An engine hood is screwed down onto a quadcopter's plastic cowl, and something under the cowl's 1.7 mm roof must take the screw, since no hand can reach there once it is assembled. The M3 × 8 screw passes 3 mm of hood and then the roof, through a 3.4 mm hole. Measured from that hole, the flat underside ends 7.9 mm outward at a bend, 12 mm inward at an opening and, at the front place, 13.8 mm forward at the cowl's edge. The hood may pull up with 25 N on the rebound from a hard landing, and it comes off for service. Two places in each aircraft make 120 a year.

A loose nut would turn or drop, so the thread goes into a small plate glued under the roof. The screw pulls the plate up against the plastic; the glue only has to hold it in place and stop it from turning.

The plate is 12 × 20 mm. Its 6 mm half-width stays clear of the bend, and its 10 mm half-length clear of the cowl's front edge. It spreads the pull over some 230 mm² of soft plastic, where 25 N is about 0.1 MPa.

After 4.7 mm of hood and roof, 3.3 mm of screw is left, between six and seven turns of M3. A thickness of 4 mm takes all of that. I laser-cut the plates from 6061-T6, then drill and tap them; the corners are rounded to 2 mm.

CAD program (CadQuery, mm):

```python
"""Nut plate."""

import cadquery as cq

NUT_PLATE = (12, 20, 4)

x, y, t = NUT_PLATE
result = (
    cq.Workplane("XY")
    .box(x, y, t, centered=(True, True, False))
    .edges("|Z")
    .fillet(2)
    .faces(">Z")
    .workplane(origin=(0, 0, t))
    .hole(2 * 1.5)
)
```
